Two of these hang a rod end under a steel deck, one at each end of its ball, which makes 720 a year. The ball is clamped by an M10 bolt; its end face, 22 mm across, is 25 mm from the ball's centre and bears on this piece. The deck's underside lies 36 mm above the bolt's axis. It has two M8 bolts coming down, 32 mm either side of the ball and 10 mm beyond the end face, and between them an 8.1 mm hole, 6 mm deep, for a dowel. The bolts' flange nuts are 17.9 mm across. The rod end's eye, 50 mm across and 18 mm wide with edges rounded to 3 mm, tilts by 33°. Each piece carries half of 4.1 kN, from changing directions.

The load comes in at the ball and leaves at the deck, 36 mm higher, so the piece is a T: a round-ended boss below and two ears above. Cut from 20 mm S355 plate, it has its two bolt holes and dowel in the middle of the thickness.

The 9 mm bolt holes leave 5.5 mm of steel to each face, and the 17.9 mm nuts sit wholly on the ears. An M10 nut's flange would overhang them. The ears are 14 mm deep and span 88 mm.

The bore is 10.1 mm, close on the bolt. The fillet under the bolt's head, which bears directly on one of the two pieces, can be 11.2 mm across: on a sharp edge the head would ride instead of seating. The bore's mouth away from the ball is therefore countersunk to 11.5 mm at 90°. An 8 mm dowel, pressed 15 mm deep, sets the piece's place; with play in its 8.1 mm hole, it carries nothing unless the piece slips. Friction takes the sideways force: two bolts with 17 kN each, less 2 kN of working load each, press with 30 kN, which at a coefficient of 0.1 holds 3 kN against 2.05 kN. The bolts therefore need their full preload. At full tilt the eye reaches 20 mm from the ball's centre and stays 5 mm clear of the face.

Laser cutting gives the outline. A jig that holds the ball's face sets the holes, and blackening keeps paint out of the joints.

CAD program (CadQuery, mm):

```python
"""Joint block, drawn lying flat: the bolt's axis is z, the face on the ball's end lies on z = 0, and y points up to the deck."""

import cadquery as cq

HANDS = (1, -1)  # right and left
CLEAR = {4: 4.5, 5: 5.5, 6: 6.6, 8: 9, 10: 11, 12: 13.5, 24: 26}  # clearance holes
DOWEL_SEAT = 7.98
BALL_DROP = 58
PAD_T, FRAME_T, UNDER_T = 12, 4, 6
STACK_T = PAD_T + FRAME_T + UNDER_T
BLOCK_T = 20
BLOCK_W = 88
BLOCK_EAR = 14
BLOCK_BOSS = 15
BLOCK_BOLT_X = 32
BALL_BORE = 10.1
BALL_SINK = 11.5  # clears the fillet under the bolt's head, which can be 11.2 across
BLOCK_BOLT_D = 8  # four hold a rod end, each with 17 kN of preload against about 2 kN of working load; their nuts bear wholly on the ears
BLOCK_DOWEL_DEPTH = 15  # a dowel in each block stands in the deck

BLOCK_H = BALL_DROP - STACK_T
EAR_Y = BLOCK_H - BLOCK_EAR

block = (
    cq.Workplane("XY")
    .moveTo(BLOCK_BOSS, 0)
    .lineTo(BLOCK_BOSS, EAR_Y)
    .lineTo(BLOCK_W / 2, EAR_Y)
    .lineTo(BLOCK_W / 2, BLOCK_H)
    .lineTo(-BLOCK_W / 2, BLOCK_H)
    .lineTo(-BLOCK_W / 2, EAR_Y)
    .lineTo(-BLOCK_BOSS, EAR_Y)
    .lineTo(-BLOCK_BOSS, 0)
    .threePointArc((0, -BLOCK_BOSS), (BLOCK_BOSS, 0))
    .close()
    .extrude(BLOCK_T)
)

# the corners between boss and ears, then the ears' own
block = (
    block.edges("|Z")
    .edges(cq.selectors.BoxSelector((-BLOCK_BOSS - 1, EAR_Y - 1, 0), (BLOCK_BOSS + 1, EAR_Y + 1, BLOCK_T)))
    .fillet(4)
)
block = block.edges("|Z").edges("<X or >X").fillet(2)

# the bore, countersunk on the face away from the ball
block = block.faces(">Z").workplane(origin=(0, 0, BLOCK_T)).cskHole(BALL_BORE, BALL_SINK, 90)

block = (
    block.faces(">Y")
    .workplane(origin=(0, BLOCK_H, BLOCK_T / 2))
    .pushPoints([(m * BLOCK_BOLT_X, 0) for m in HANDS])
    .hole(CLEAR[BLOCK_BOLT_D])
)

# the dowel's seat, with the drill's point
seat = (
    cq.Workplane("XY", origin=(0, BLOCK_H, BLOCK_T / 2))
    .polyline([
        (0, 0),
        (DOWEL_SEAT / 2, 0),
        (DOWEL_SEAT / 2, -BLOCK_DOWEL_DEPTH),
        (0, -BLOCK_DOWEL_DEPTH - 0.3 * DOWEL_SEAT),
    ])
    .close()
    .revolve(360, (0, 0), (0, 1))
)

result = block.cut(seat)
```
